This fitting carries air from a soft PVC tube, 6.5 mm outside and 4 mm bore, into the spout of a blown TPU bellows, also 4 mm in bore. It is held by a plastic wall 2 mm thick, in a seat 5.8 mm square that is open to one side, past two catches 4.8 mm apart, and it must not turn there. Take the wall's outer face as datum: the tube comes on from outside, and the spout's mouth starts 3.5 mm inward and runs on to 12 mm. Pressure swings between -60 and +110 kPa. Someone may snag the tube, and a pull of 30 N must go into the wall and not into the bellows. We use 150,000 a year.

The pull has to stop at the wall, so the fitting has a collar on each side of it, 8.4 mm across and 1.2 mm thick. Between them is a 5.6 mm square, 2.3 mm long, which snaps into the seat from its open side, past the catches with 0.4 mm a side, and can't turn.

A barb points each way. Both have a 4.2 mm stem and a 4.7 mm crest, which stretches a 4 mm bore by about 17%. The tube's barb is 7 mm long. The spout's is 8.1 mm and stops just short of the spout's inner end.

The bore is 2.2 mm at its narrowest and widens slightly toward both ends, for two core pins. Around it the stem has about 9.6 mm² of section, so 30 N makes 3 MPa, little for PP. It is injection moulded lying down, in one piece, 19.8 mm long.

CAD program (CadQuery, mm):

```python
"""Nipple. A barb for the tube and one for the bellows' spout. The square between its collars sits in the wall's seat.
X runs inward along the axis; the wall's outer face is at x = -8.5."""

from math import radians, tan
import cadquery as cq

RIB_DRAFT = 0.6
BARB_STEM, BARB_CREST, BARB_TIP, BARB_BORE, BARB_L = 4.2, 4.7, 3.9, 2.2, 7  # for 4 mm tube
SPOUT_ENDS = (-5, 3.5)
BLOCK_L = 17
BLOCK_WALL = 2
NIPPLE_D = 5.6
NIPPLE_COLLAR = 1.2
COLLAR_D = 8.4


def turned(profile):
    """Corners (x, r) turned about X."""
    return cq.Workplane("XY").polyline(profile).close().revolve(360, (0, 0), (1, 0))


def barb(root, length=BARB_L):
    """Outside corners (x, r) of a hose barb that starts at root; a negative length points back."""
    tip, back = root + length, -1 if length > 0 else 1
    return [(root, BARB_STEM / 2), (tip + 4.2 * back, BARB_STEM / 2), (tip + 4.2 * back, BARB_CREST / 2), (tip + 2 * back, BARB_CREST / 2), (tip, BARB_TIP / 2)]


def pin(start, end, d):
    """A core pin along X, d across at its tip."""
    return turned([(start, 0), (start, d / 2 + abs(end - start) * tan(radians(RIB_DRAFT))), (end, d / 2), (end, 0)])


NIPPLE_BARB = -BLOCK_L / 2 - NIPPLE_COLLAR - 0.1
NIPPLE_INNER = BLOCK_WALL - BLOCK_L / 2 + 0.2
NIPPLE_ENDS = (NIPPLE_BARB - BARB_L, SPOUT_ENDS[1] - 0.5)


def flange(x, root, end):
    return [(x, root), (x + 0.05, COLLAR_D / 2), (x + NIPPLE_COLLAR - 0.05, COLLAR_D / 2), (x + NIPPLE_COLLAR, end)]


shank, collar, front = NIPPLE_D / 2 - 0.1, NIPPLE_BARB + NIPPLE_COLLAR, NIPPLE_INNER + NIPPLE_COLLAR
outside = [*barb(NIPPLE_BARB, -BARB_L)[:0:-1], *flange(NIPPLE_BARB, BARB_STEM / 2, shank), *flange(NIPPLE_INNER, shank, BARB_STEM / 2), *barb(front, NIPPLE_ENDS[1] - front)[1:]]

square = cq.Workplane("XY").box(NIPPLE_INNER - collar, NIPPLE_D, NIPPLE_D).translate(((collar + NIPPLE_INNER) / 2, 0, 0))
nipple = turned([(NIPPLE_ENDS[0], 0), *outside, (NIPPLE_ENDS[1], 0)]).union(square)
for end in NIPPLE_ENDS:
    nipple = nipple.cut(pin(end, NIPPLE_INNER, BARB_BORE))

result = nipple
```
